Each column of our overhead welding gantry has a triangular foot on its working side. Please design the sloping piece that closes it.

Take as datum the line where the column's front face meets the top of the base plate. Two upright side plates, each 12.7 mm thick, stand with their outer faces 500 mm apart. Their sloping edges run from 450 mm in front of the datum, on the base plate, to 1,550 mm up the column's face. Your piece lies between them with its outer face flush with those edges, and is joined to sides, base plate and column.

The column is 550 mm deep, and the load tips it forward with up to 85 kN m at the foot. It stands indoors. We need 48 a year.

This plate is the compression side of the foot. From its lower edge to the column's back is 1,000 mm, so even if it took the whole moment it would carry 85 kN upright, or 89 kN along its slope. On 474.6 x 12.7 mm that is 15 MPa. The thickness matches the side plates, so all three come from one sheet of S355.

The width is 500 mm less both side plates. The slope leans 16.2° from upright. A square-cut plate therefore touches the base plate and the column only along its inner edges, and opens outward. At the column that makes a ready groove of 74° for the weld, so I left the upper edge square: a bevel there would be an extra operation.

The other three edges can't be square. At the base plate the gap would open by only 16°, to 3.5 mm, which is too narrow to weld to any depth, and along the flush side plates there would be no groove at all. The inside can't be reached once the foot is closed. The lower edge and both long edges therefore have a 45° bevel, 6 mm deep, on the outer side. Even if the lower weld alone took the 89 kN, on 474.6 x 6 mm that is 31 MPa.

To get that contact the plate starts 3.7 mm up the slope and stops 43.7 mm short of its top, which leaves 1,567 mm. Apart from the bevels it is a plain rectangle cut from plate, with no holes, and is painted after welding.

CAD program (FreeCAD, mm):

```python
"""Flare front, drawn flat, with its weld bevels.

x runs across from the middle, y up the slope from the foot of the side plates' sloping edges, 450 in front of the datum.
The outer face is at z = 0, and the thickness grows inward.
"""

import math
import FreeCAD as App
import Part
from FreeCAD import Vector

T13 = 12.7
FLARE_W, FLARE_OUT, FLARE_H = 500, 450, 1550
FLARE_LEAN = math.atan2(FLARE_OUT, FLARE_H)
WELD_BEVEL = 6  # deep, at 45 degrees

slant = math.hypot(FLARE_OUT, FLARE_H)
lower = T13 * math.tan(FLARE_LEAN)
upper = slant - T13 / math.tan(FLARE_LEAN)

front = Part.makeBox(FLARE_W - 2 * T13, upper - lower, T13, Vector(T13 - FLARE_W / 2, lower, 0))
outer = [e for e in front.Edges if abs(e.CenterOfMass.z) < 0.01]
bevelled = [e for e in outer if e.CenterOfMass.y < upper - 0.01]  # all but the upper edge, which has its groove at the column
front = front.makeChamfer(WELD_BEVEL, bevelled)

result = front
Part.show(result)
```
